- First gear on a small motor that drives a slow brush or a mop through three stages.
- Shaft: 2 mm, with a flat 0.4 mm deep. Up to 8,200 rpm; 1.2 mN m running and 5 mN m stalled.
- Mate: an acetal wheel of 38 teeth, module 0.5, profile shift −0.3, 2.5 mm wide. The axes are 12 mm apart.
- Along the shaft there is 3.9 mm between a post and the lid. The wheel's teeth start 0.7 mm above the post.
- The motor sits on the lid's far side, and its shaft comes through a 6.1 mm hole, which centres the motor by its 6 mm boss. The planned order puts the pinion on the shaft first.
- Two per robot, 600,000 a year. Greased for life.

A centre distance of 12 mm at module 0.5 leaves 10 teeth. So few would be deeply undercut, so the profile is shifted by +0.3, which thickens the roots and matches the wheel's −0.3.

The load is tiny: 5 mN m at 2.5 mm radius is 2 N, about 5 MPa at the root. Moulded PA6 carries that, and it is an unlike partner for the acetal wheel at the fastest mesh.

The pinion is 3.2 mm long, so the 2.5 mm wheel stays fully covered when it shifts within its room. The bore is 1.94 mm with a flat: it presses on to the shaft, and the flat takes the torque. About 1 mm of plastic remains between bore and tooth root.

The pinion goes on after the motor is in the lid, not before as planned: it measures 6.3 mm over its tips, 0.2 mm more than the lid's hole, so it can't pass through on the shaft. The motor is screwed to the lid, then the pinion is pressed on from the gear side, to 0.3 mm from the lid. After that the motor can't leave the lid with its pinion on, so a worn motor is replaced together with pinion and lid. The hole stays at 6.1 mm, since a wider one would let the motor sit off centre and upset the 12 mm between the axes.

The model, in CadQuery:

```python
"""Small pinion."""

import math
import cadquery as cq

SHAFT_FLAT = 0.4
SHIFT = 0.3
BACKLASH = 0.15
SMALL_STAGE = (0.5, 10, 38)
FLAT_SHAFT = 2.0


def polar(r, angle):
    return r * math.cos(math.radians(angle)), r * math.sin(math.radians(angle))


def flatted(d, height):
    """A round with a flat toward +x."""
    x = d / 2 - SHAFT_FLAT
    y = math.sqrt((d / 2) ** 2 - x ** 2)
    return cq.Workplane("XY").moveTo(x, -y).threePointArc((-d / 2, 0), (x, y)).close().extrude(height)


def gear_outline(module, teeth, shift):
    """Involute teeth of 20 degrees, one of them on +x."""
    r, pressure = module * teeth / 2, math.radians(20)
    base, tip, root = r * math.cos(pressure), r + module * (1 + shift), r - module * (1.25 - shift)

    def involute(a):
        return math.tan(a) - a

    def half(radius):
        return math.degrees((math.pi / 2 + 2 * shift * math.tan(pressure) - BACKLASH / 2) / teeth
                            + involute(pressure) - involute(math.acos(min(base / radius, 1))))

    middle = (base + tip) / 2
    outline = cq.Workplane("XY").moveTo(*polar(root, -half(base)))
    for k in range(teeth):
        angle = 360 * k / teeth
        if k:
            outline = outline.lineTo(*polar(root, angle - half(base)))
        outline = (
            outline
            .lineTo(*polar(base, angle - half(base)))
            .threePointArc(polar(middle, angle - half(middle)), polar(tip, angle - half(tip)))
            .lineTo(*polar(tip, angle + half(tip)))
            .threePointArc(polar(middle, angle + half(middle)), polar(base, angle + half(base)))
            .lineTo(*polar(root, angle + half(base)))
        )
    return outline.close()


pinion = gear_outline(SMALL_STAGE[0], SMALL_STAGE[1], SHIFT).extrude(3.2)
pinion = pinion.cut(flatted(FLAT_SHAFT - 0.06, 3.2))  # pressed on once the motor is in the lid, whose hole the tips don't pass

result = pinion
```
